A small turntable stops at twelve equal stations, and its controller has to see each one. The part turns with the table's shaft and interrupts a fixed light beam.

- Shaft end: 12 mm round with two flats 8 mm apart. It stands 1.3 mm out of the pulley's face.
- A 16 mm washer and an M4 screw in the shaft's end clamp whatever sits there.
- Sensor: a fork with a gap of 5.3 mm, open from 23.5 to 31 mm from the axis. Its middle lies 0.75 mm beyond the pulley's face.
- Motion: 30 degrees in half a second, then a stop.
- The part must not slip round the shaft.
- Damp air under a kitchen machine.
- 1,200 a year.

Twelve slots in a flat disc mark the stations, and since all stations are alike, none needs a mark of its own. Laser cutting gives hole and slots in one pass, so their angles do not depend on a second set-up. 304 sheet needs no coating in damp air.

The sheet is 1.5 mm thick. That is 0.2 mm more than the shaft end stands out, so the washer clamps the disc and not the shaft. It also puts the disc in the middle of the fork, with 1.9 mm free on each side.

A radius of 29 mm stays 2 mm short of the fork's floor. The slots are 3 mm wide and 7 mm deep, which opens the beam's path from radius 22 outward. The hole copies the shaft's flats with 0.1 mm of play. That allows about 0.6 degrees either way at assembly; once clamped it is a fixed offset, which the controller can take out.

The part in build123d (millimetres):

```python
"""Table disc."""

from build123d import *

STATIONS = 12
THIN = 1.5
SHAFT_D = 12
DISC_R = 29
DISC_FLATS = 8
CUT = Mode.SUBTRACT
KEEP = Mode.INTERSECT
slots = STATIONS

# The two flats of its hole clock it to its shaft
with BuildSketch() as hole:
    Circle(SHAFT_D / 2 + 0.1)
    Rectangle(2 * SHAFT_D, DISC_FLATS + 0.1, mode=KEEP)
with BuildPart() as disc:
    with BuildSketch():
        Circle(DISC_R)
        add(hole.sketch, mode=CUT)
        with PolarLocations(DISC_R, slots):
            Rectangle(14, 3, mode=CUT)
    extrude(amount=THIN)

result = disc.part
```
